A fibre ferrule has to stay pressed against a moulded lens block in a transceiver, with at least 3 N, through years at up to 85 °C. Measured from their joint (x = 0, fibre axis z = 0), the block is 9.8 mm wide and has a barb on each side, 0.6 proud, 1.4 high, with its square face at x = −1.8 and a slope ending at x = −0.2; the ferrule ends at x = 8 in a flange 7 wide and 3 high, from which a rubber sleeve of 3.8 x 1.6 leads the fibres away. A circuit board lies at z = −1.95, the housing's roof at z = 2.5 and its walls at y = ±6.5, with a rib on each that reaches in to y = ±5.3 between x = 0.1 and 2.9, and the part must go on after the fibres are fixed, 200,000 times a year.

Little room and a lasting push call for a thin spring: 301 spring strip, 0.12 thick, bent into a U by a progressive die.

- Each arm has a window of 2.1 x 1.8 that snaps over the barb, with 0.5 of strip ahead of it to catch the square face.
- The back is bowed. Its flat middle stands 0.4 short of the ferrule's rear, while the rounded corners lie 0.4 further back, so fitting the clip flexes the back and keeps it loaded. I estimate about 5 N, which must be measured.
- A notch 4.2 wide, open at the bottom, lets the clip drop over the 3.8 sleeve with the fibres already in place.
- The strip is 3.8 high, from z = −1.6 to 2.2, clear of board and roof.
- Bends have 1.0 inside radius, over eight times the thickness, since hard strip cracks in tight bends.

CAD program (OpenSCAD, mm):

```openscad
/*
Ferrule clip. Its windows snap over the lens block's barbs; its bowed back, drawn free, presses the ferrule onto the lens block with about 5 N.
Here the joint of ferrule and lens block lies at x = 42, and the fibre axis at z = 5.2.
*/

$fn = 96;

PLAY = 0.1;
LENS_END = 42;
LENS_W = 9.8;
AXIS_Z = 5.2;
BARB_X = 40.2;
BARB_L = 1.6;
BARB_H = 1.4;
MT_L = 8;
SLEEVE = [5, 3.8, 1.6];
CLIP_T = 0.12;
CLIP_R = 1;
CLIP_X = 39.7;
CLIP_LOW = 3.6;
CLIP_HIGH = 7.4;
CLIP_PRELOAD = 0.4;
CLIP_FLAT = 2.5;
CLIP_BOW = 0.8;
CLIP_BACK = LENS_END + MT_L - CLIP_PRELOAD + CLIP_T / 2;
CLIP_Y = LENS_W / 2 + PLAY / 2 + CLIP_T / 2;
CLIP_WINDOW = [BARB_L + 0.5, BARB_H + 0.4];
CLIP_NOTCH = [SLEEVE[1] + 0.4, SLEEVE[2] / 2 + 0.1];

// A closed outline from its half at +y.
function both_sides(half) =
    concat(half, [for (i = [len(half) - 1 : -1 : 0]) [half[i][0], -half[i][1]]]);

// The sheet's middle line, closed beyond the ends of the arms
line = both_sides([
    [CLIP_X - 2 * CLIP_R, CLIP_Y],
    [CLIP_BACK + CLIP_BOW, CLIP_Y],
    [CLIP_BACK, CLIP_FLAT]
]);

module middle() {
    r = CLIP_R + CLIP_T / 2;
    offset(r = r) offset(delta = -r)
        offset(r = -r) offset(delta = r)
            polygon(line);
}

// A closed band of sheet, cut open at the ends of the arms
module clip() {
    translate([0, 0, CLIP_LOW])
        linear_extrude(height = CLIP_HIGH - CLIP_LOW)
            difference() {
                offset(delta = CLIP_T / 2) middle();
                offset(delta = -CLIP_T / 2) middle();
                translate([CLIP_X - 3 * CLIP_R, -LENS_W])
                    square([3 * CLIP_R, 2 * LENS_W]);
            }
}

module rounded_rect(size, r) {
    offset(r = r) offset(delta = -r) square(size, center = true);
}

module windows() {
    translate([BARB_X + CLIP_WINDOW[0] / 2, 0, AXIS_Z])
        rotate([90, 0, 0])
            linear_extrude(height = 2 * LENS_W, center = true)
                rounded_rect(CLIP_WINDOW, CLIP_T / 2);
}

module notch() {
    translate([CLIP_BACK, 0, AXIS_Z + CLIP_NOTCH[1] - CLIP_HIGH / 2])
        rotate([90, 0, 90])
            linear_extrude(height = 2, center = true)
                rounded_rect([CLIP_NOTCH[0], CLIP_HIGH], CLIP_T);
}

difference() {
    clip();
    windows();
    notch();
}
```
